A tilting camera ball, 75 mm across with flats 64 apart, is split at its tilt axis. This front half holds the optics and boards. Sizes in mm, forward from the axis; (x, z) seen from the front.

- Rear half: 2.2 screws at (0, ±31).
- Pivots, half in each shell: a 14 trunnion to x -36.2 with a cable through it; a 5 motor shaft opposite.
- Yoke's arms, which take the thrust: inner faces at x ±32.5, 21.5 below the axis, leaning out 0.7° upward.
- Main board: front face at 10; 2.2 screws at ±(19, 19), 2.5 holes at (-19, 19) and (17.5, -20.5).
- Sensor board: front face at 14; holes at (±14, ±14), 1.7 screws. Its lens holder, 24.4 x 18, points forward.
- Infrared board: back at 23.8; 1.7 screws at ±(10, -15.5); a plug on its back at (0, -16.5), 3.6 deep.
- Domed face: starts at 20.5, inner radius 29.6 there; a key inside it at the top, 2 wide.
- Microphone, 6 across and 2.7 high, on the main board at (22, -12), must hear through the face.
- Boards reach about 84 °C.
- 0.4 N m in tilt.
- 100,000 a year.

The bosses sit against boards at up to 84 °C, where plain ABS starts to creep under a screw. PC-ABS lasts to about 100 °C and moulds almost as easily.

A deck closes the front at 20.5 mm. Main and sensor boards hang behind it, each on four posts, two with screws and two with pegs. The main board's pegs are unevenly placed, so it goes in one way only. The infrared board stands on two bosses in front. All posts run along the draw, and a 27.5 mm hole lets the lens holder through.

A low spigot, 59 mm across, centres the face with 0.1 mm of play, and a gap in it keys the face against turning.

A cup stands round the microphone, and a 2.4 mm duct leads forward from it to the face. Alone, the cup wouldn't keep out the sound from inside the ball: the 0.25 mm gap round the capsule is open over 5 mm², more than the duct's 4.5 mm². So a soft closed-cell foam ring goes on the capsule's front before the main board is fitted, 6 mm outside, 3 mm inside and 0.8 mm thick, and the cup's floor presses it to 0.4 mm. It is of silicone, which stands the board's 84 °C. The duct's tube also ends 0.1 mm short of the face, which would leave another 1 mm² open; a bead of cement round the tube's end closes it when the face goes on.

Between the duct's tube and the spigot, a slit of 0.06 mm would be left, too thin for the mould's steel. A block 4.4 mm wide fills it to the spigot's height.

The shell is 2 mm thick, with a lip for the rear half. Half of the hollow trunnion is moulded on, with a 10 mm bore for the cable.

The model, in CadQuery:

```python
"""Pod front: the ball's front half. The origin is the ball's centre, on the tilt axis; forward is -y and up is +z."""

import math
import cadquery as cq

WALL, DRAFT, RIB_DRAFT, RIB = 2.0, 1.0, 0.7, 1.1
LIP_H, LIP_GAP = 1.2, 0.1  # the front shells' lips enter rebates in the rear shells
SMALL_PILOT = 1.35
PILOT, CLEAR, PILOT_DEPTH = 1.75, 2.5, 5.8
BOSS_D = 4.6
SIDES = (-1, 1)
SHAFT_D = 5
POST_D = 4.4
ARM_X = 32.5
TRUNNION_D, TRUNNION_BORE, TRUNNION_END, TRUNNION_FLARE = 14, 10, 36.2, 1
POD_R = 37.5
POD_FLAT = 32
FACE_AT = 20.5
FACE_T = 1.5
MIC_AT = (22, -12)
MIC_D = 6
MIC_H = 2.7
DUCT_D = 2.4
POD_SCREWS = [(0, s * 31) for s in SIDES]
MAIN_AT = 8.8
MAIN_T = 1.2
MAIN_SCREWS, MAIN_PEGS = [(s * 19, s * 19) for s in SIDES], [(-19, 19), (17.5, -20.5)]  # the pegs let the board in one way only
SENSOR_AT = 13
SENSOR_T = 1
SENSOR_PITCH = 28
SMALL_CLEAR = 2
SMALL_BOSS_D = 3.8
SENSOR_SCREWS, SENSOR_PEGS = ([(s * SENSOR_PITCH / 2, s * t * SENSOR_PITCH / 2) for s in SIDES] for t in (1, -1))
IR_AT = 23.8
IR_SCREWS = [(s * 10, -s * 15.5) for s in SIDES]
DECK_HOLE = 27.5
MAIN_FRONT, SENSOR_FRONT = MAIN_AT + MAIN_T, SENSOR_AT + SENSOR_T
IR_PLUG = (0, -16.5)
X, Y = cq.Vector(1, 0, 0), cq.Vector(0, 1, 0)


def slope(degrees):
    return math.tan(math.radians(degrees))


def rod(d, start, way, length, draft=0.0):
    """A round pin from start along way. It narrows by the draft, or widens if that is negative."""
    start = cq.Vector(start)
    if draft:
        pin = cq.Solid.makeCone(d / 2, d / 2 - length * slope(draft), length, start, way)
    else:
        pin = cq.Solid.makeCylinder(d / 2, length, start, way)
    return cq.Workplane(obj=pin)


def slab(x=(-90, 90), y=(-90, 90), z=(-90, 200)):
    (x0, x1), (y0, y1), (z0, z1) = sorted(x), sorted(y), sorted(z)
    return cq.Workplane("XY").box(x1 - x0, y1 - y0, z1 - z0, centered=False).translate((x0, y0, z0))


def ball(r):
    return cq.Workplane("YZ").sphere(r)


def pad(size, corner, plane, length, draft=DRAFT):
    """A rectangle with round corners (square ones if 0), drawn off the plane with draft."""
    sections = []
    for height in (0, length):
        less = height * slope(draft)
        section = cq.Sketch().rect(size[0] - 2 * less, size[1] - 2 * less)
        if corner:
            section = section.vertices().fillet(max(corner - less, 0.3))
        sections.append(section.moved(cq.Location(cq.Vector(0, 0, height))))
    return cq.Workplane(plane).placeSketch(*sections).loft(ruled=True)


def height_on(r, x, y=0.0):
    return math.sqrt(r * r - x * x - y * y)


def boss(x, z):
    """A screw boss from the seam out to the wall of the shell, with a web that ties it to the wall beside it."""
    way = cq.Vector(x, 0, z).normalized()
    web = cq.Plane(origin=cq.Vector(x, -1.5, z) + way * 7, xDir=way, normal=-Y)
    return rod(BOSS_D, (x, 0, z), -Y, 45, -RIB_DRAFT).union(pad((14, RIB), 0, web, 45, -RIB_DRAFT))


def pilot(at, way, depth=PILOT_DEPTH, d=PILOT):
    """A cored hole for a tapping screw, with its lead-in."""
    lead_in = rod(d + 0.8, cq.Vector(at) - way * 0.1, way, 0.6, 45 - 5)
    return rod(d + depth * slope(RIB_DRAFT), at, way, depth, RIB_DRAFT).union(lead_in)


def pod_skin(inset):
    skin = ball(POD_R - inset)
    for s in SIDES:
        flat = cq.Plane(origin=(s * (POD_FLAT - inset), 0, 0), xDir=(0, 0, 1), normal=(s, -slope(DRAFT), 0))
        skin = skin.cut(cq.Workplane(flat).rect(90, 90).extrude(20))
    return skin.intersect(slab(y=(inset - FACE_AT, 90)))


def half_shell():
    """The front shell, with its lip."""
    lip = pod_skin(WALL / 2 + LIP_GAP / 2).intersect(slab(y=(-1, LIP_H)))
    return pod_skin(0).intersect(slab(y=(-90, 0))).union(lip).cut(pod_skin(WALL))


def pod_half():
    half = half_shell()
    # the hollow trunnion, and a thrust shoulder at each side
    root = POD_FLAT - 0.9
    shoulder = ARM_X + 0.05 - root
    trunnion = rod(TRUNNION_D, (-root, 0, 0), -X, TRUNNION_END - root).union(rod(TRUNNION_D + 3, (-root, 0, 0), -X, shoulder))
    for pivot in (trunnion, rod(SHAFT_D + 6, (root, 0, 0), X, shoulder)):
        half = half.union(pivot.intersect(slab(y=(-20, 0))))
    for x, z in POD_SCREWS:
        half = half.union(boss(x, z).intersect(pod_skin(WALL / 4)))
    # halved at the seam: the trunnion's bore, with a flared mouth that stays clear of the harness, and the hole for the motor shaft
    flare = rod(TRUNNION_BORE, (TRUNNION_FLARE - TRUNNION_END, 0, 0), -X, 20, -45)
    bore = rod(TRUNNION_BORE, (-28, 0, 0), -X, 30).union(flare)
    return half.cut(bore).cut(rod(SHAFT_D + 1, (28, 0, 0), X, 30))


def deck_openings():
    """For the lens holder, the infrared board's plug, and the microphone's sound."""
    start = 3 - FACE_AT
    plug = cq.Plane(origin=(0, start, IR_PLUG[1] + 2), xDir=X, normal=-Y)
    return [rod(DECK_HOLE, (0, start, 0), -Y, 30).union(pad((13, 13), 2, plug, 30, 0)),
            *(rod(DUCT_D, (MIC_AT[0], WALL / 4 - FACE_AT, MIC_AT[1]), Y * s, 9, -RIB_DRAFT) for s in SIDES)]


part = pod_half()

# the spigot that centres the face, with a gap for its key
spigot = height_on(POD_R - FACE_T, FACE_AT) - 0.1
part = part.union(
    rod(2 * spigot, (0, -FACE_AT, 0), -Y, 1.3, 38)
    .cut(rod(2 * spigot - 4, (0, -FACE_AT, 0), -Y, 1.3))
    .cut(slab((-1.1, 1.1), z=(0, 40)))
)

# main board and sensor board each lie on four posts, two with screws and two with pegs
for screwed, pegged, face, post, hole in (
    (MAIN_SCREWS, MAIN_PEGS, MAIN_FRONT, POST_D, CLEAR),
    (SENSOR_SCREWS, SENSOR_PEGS, SENSOR_FRONT, SMALL_BOSS_D, SMALL_CLEAR),
):
    for x, z in screwed:
        part = part.union(rod(post, (x, -face, z), -Y, FACE_AT - 1 - face, -RIB_DRAFT))
    for x, z in pegged:
        part = part.union(
            rod(hole + 1, (x, -face, z), -Y, FACE_AT - 1 - face, -RIB_DRAFT)
            .union(rod(hole - 0.1, (x, -face, z), Y, 1.4))
            .union(rod(hole - 0.1, (x, 1.4 - face, z), Y, 0.6, 35))
        )
for x, z in IR_SCREWS:
    part = part.union(rod(SMALL_BOSS_D, (x, -IR_AT, z), Y, IR_AT - FACE_AT + 0.5, -DRAFT))

# a cup round the microphone, whose floor presses the capsule's foam ring, and an open duct from it to the face, with cement round the tube's end
deck, reach = cq.Vector(MIC_AT[0], WALL - FACE_AT - 0.1, MIC_AT[1]), FACE_AT - WALL - MAIN_FRONT - 0.9
part = (
    part.union(rod(MIC_D + 2.9, deck, Y, reach, RIB_DRAFT))
    .cut(rod(MIC_D + 0.5, (MIC_AT[0], -MAIN_FRONT - MIC_H - 0.4, MIC_AT[1]), Y, MIC_H, -DRAFT))
    .union(rod(DUCT_D + 2.4, deck, -Y, 12, RIB_DRAFT).intersect(ball(POD_R - FACE_T - 0.1)))
)

# a block between the duct and the spigot, as high as the spigot, where a slit would be too thin for the mould's steel
way = cq.Vector(MIC_AT[0], 0, MIC_AT[1]).normalized()
part = part.union(pad((3, DUCT_D + 2), 0, cq.Plane(origin=deck + way * 1.5, xDir=way, normal=-Y), WALL + 1.2, RIB_DRAFT))

openings = (
    [pilot((x, -MAIN_FRONT, z), -Y, 8) for x, z in MAIN_SCREWS]
    + [pilot((x, -IR_AT, z), Y, 4.4, SMALL_PILOT) for x, z in IR_SCREWS]
    + [pilot((x, -SENSOR_FRONT, z), -Y, 4.8, SMALL_PILOT) for x, z in SENSOR_SCREWS]
    + [pilot((x, 0, z), -Y) for x, z in POD_SCREWS]
    + deck_openings()
)
for opening in openings:
    part = part.cut(opening)

result = part
```
